- Covers the teeth of a slowly turning gear wheel on a rotary platform. Heights from the platform's lower face, angles from +x.
- Fixed to a round body, 190 across, by three M3 screws at 60°, 125° and 190°, height 23.
- The wheel is 207.5 across its teeth, from 35 to 49 high. A scale, 206 across, turns above it from 57.1.
- The worm drive reaches in to the wheel between -103° and -50°, and must be able to swing.
- A bracket on the body, 33 high, ends at -33°.
- A pump tube, 16 across, is welded to the body at -114.5°, height 9.
- A vernier block stands against the outside at 0°. Its two M3 screws pass through to the body at y ±12, height 23.
- Loads: knocks by hand. Yearly need: 40.

Fingers and tools have to be kept off the teeth, with little room between wheel and scale. The guard is a cup, turned from 6061 as a closed ring and opened on the mill afterwards, so it stays round while its bore is cut.

A thick foot from 17 to 33 fits the body with a bore of 190.1 and takes the screws; it ends 2 below the wheel. Above it the wall is 1.5 thick and 217 across, which leaves 3.25 to the teeth. It stops at 56, 1.1 under the scale.

Above the foot, the opening runs from -104° to -49°, for the worm drive. From there to -32° only the part above 35 remains, so that the guard steps over the bracket. The three fixing screws are sunk flush.

The foot runs on under the mesh to -80.5°, where it ends 1.6 to 3.8 short of the bracket. Cut away with the opening, it would leave a way up to the teeth from below, 15 wide. From -100° to -83.5° it dips to 26, which leaves 2 to 2.5 to the worm's thread. One 21 notch clears the pump tube and its weld, and another a second such tube under the worm, at -92°.

The guard alone does not keep fingers out of the mesh. The worm lies bare in the opening, and beside its thread a gap about 10 wide and 18 long lets a finger in to where worm and teeth would crush it. A fixed cover would bar the worm's way out, so the worm block's designer is asked for a hood, screwed to the block, that swings with it.

The hood reaches from the block past the worm's free end to x -28.5. Its front has its inside at y -132, and its roof lies at 60, 1 above the scale and 8 in over it. End wall and floor stop 1 to 2 short of the guard. The floor lies from 29 to 31 and only beside the thread, as a pump flange stands up to 26 beneath. No way in to the mesh is then wider than 4. Until the block has this hood, the drive must not run.

CAD program (build123d, mm):

```python
"""Guard. A cup round the wheel's teeth, open at the worm and stepped over the bracket.

Origin on the axis at the guard's lower edge, 17 above the platform's lower face."""

from math import cos, radians, sin
from build123d import *

CLEAR = {2: 2.4, 2.5: 2.9, 3: 3.4, 4: 4.5, 5: 5.5}
SUNK_HEAD = 2.24
EDGE = 0.4
CF100_BOLTS = 16
BODY_D = 190
PORT_Z = 9
HIGH_PORT_ANGLE = -92
ROUGH_PORT_ANGLE = HIGH_PORT_ANGLE - 360 / CF100_BOLTS
VERNIER_SCREW_Y = (-12, 12)
GUARD_D, GUARD_WALL, GUARD_Z, GUARD_TOP_Z, GUARD_OPENING = 217, 1.5, 17, 56, (-104, -49)
GUARD_FOOT_Z, GUARD_PLAY, GUARD_NOTCH_D = 33, 0.1, 21
GUARD_STEP_ANGLE, GUARD_STEP_Z = -32, 35
GUARD_SILL_ANGLE, GUARD_DIP, GUARD_DIP_Z = -80.5, (-100, -83.5), 26  # the foot runs on under the mesh, and dips under the worm's thread
GUARD_SCREW_ANGLES, GUARD_SCREW_Z = (60, 125, 190), 23
TO_RIGHT = Rot(0, 90, 0)


def polar(r, angle):
    return r * cos(radians(angle)), r * sin(radians(angle))


def radial(r, angle, z):
    """A place on a cylinder about z, looking outward."""
    return Rot(0, 0, angle) * Pos(r, 0, z) * TO_RIGHT


def section_z(points, datum=0):
    """Half section (radius, level) of a ring whose origin lies at the level datum."""
    with BuildSketch(Plane.XZ) as half:
        Polygon(*[(r, z - datum) for r, z in points], align=None)
    return half.sketch


def sector(start, end, z):
    """A wedge about z that reaches past the guard."""
    with BuildSketch(Plane.XY.offset(z)) as wedge:
        Polygon((0, 0), polar(GUARD_D, start), polar(GUARD_D, end), align=None)
    return wedge.sketch


def stepped_hole(*steps):
    """A hole of (diameter, depth) steps, sunk along -z from each current place."""
    outline = [(0, steps[0][1]), *steps] + [(0, steps[-1][1])] * (steps[-1][0] > 0)
    half = Face(Wire.make_polygon([(d / 2, 0, -depth) for d, depth in outline]))
    add(Solid.revolve(half, 360, Axis.Z), mode=Mode.SUBTRACT)


def plain_hole(d, depth, above=1):
    stepped_hole((d, -above), (d, depth))


def countersunk_hole(d, depth, head_ratio=SUNK_HEAD):
    head = head_ratio * d
    stepped_hole((head, 0), (CLEAR[d], (head - CLEAR[d]) / 2), (CLEAR[d], depth))


GUARD_HOLES = [radial(GUARD_D / 2, angle, GUARD_SCREW_Z - GUARD_Z) for angle in GUARD_SCREW_ANGLES]
GUARD_VERNIER_HOLES = [Pos(GUARD_D / 2, y, GUARD_SCREW_Z - GUARD_Z) * TO_RIGHT for y in VERNIER_SCREW_Y]
GUARD_NOTCHES = [radial(GUARD_D / 2, angle, PORT_Z - GUARD_Z) for angle in (HIGH_PORT_ANGLE, ROUGH_PORT_ANGLE)]

r, bore = GUARD_D / 2, (BODY_D + GUARD_PLAY) / 2
with BuildPart() as guard:
    revolve(section_z([(bore, GUARD_Z), (r - EDGE, GUARD_Z), (r, GUARD_Z + EDGE), (r, GUARD_TOP_Z - EDGE), (r - EDGE, GUARD_TOP_Z),
                       (r - GUARD_WALL, GUARD_TOP_Z), (r - GUARD_WALL, GUARD_FOOT_Z), (bore, GUARD_FOOT_Z)], GUARD_Z), Axis.Z)
    # The opening ends on the foot, which keeps fingers off the mesh from below
    extrude(sector(*GUARD_OPENING, GUARD_FOOT_Z - GUARD_Z), GUARD_TOP_Z, mode=Mode.SUBTRACT)
    extrude(sector(*GUARD_DIP, GUARD_DIP_Z - GUARD_Z), GUARD_TOP_Z, mode=Mode.SUBTRACT)
    extrude(sector(GUARD_SILL_ANGLE, GUARD_STEP_ANGLE, 0), GUARD_STEP_Z - GUARD_Z, mode=Mode.SUBTRACT)
    # Notches over both pump ports and their welds
    with Locations(*GUARD_NOTCHES):
        plain_hole(GUARD_NOTCH_D, 2 * (r - bore))
    with Locations(*GUARD_HOLES):
        countersunk_hole(3, 2 * (r - bore))
    with Locations(*GUARD_VERNIER_HOLES):
        plain_hole(CLEAR[3], 2 * (r - bore))

result = guard.part
```
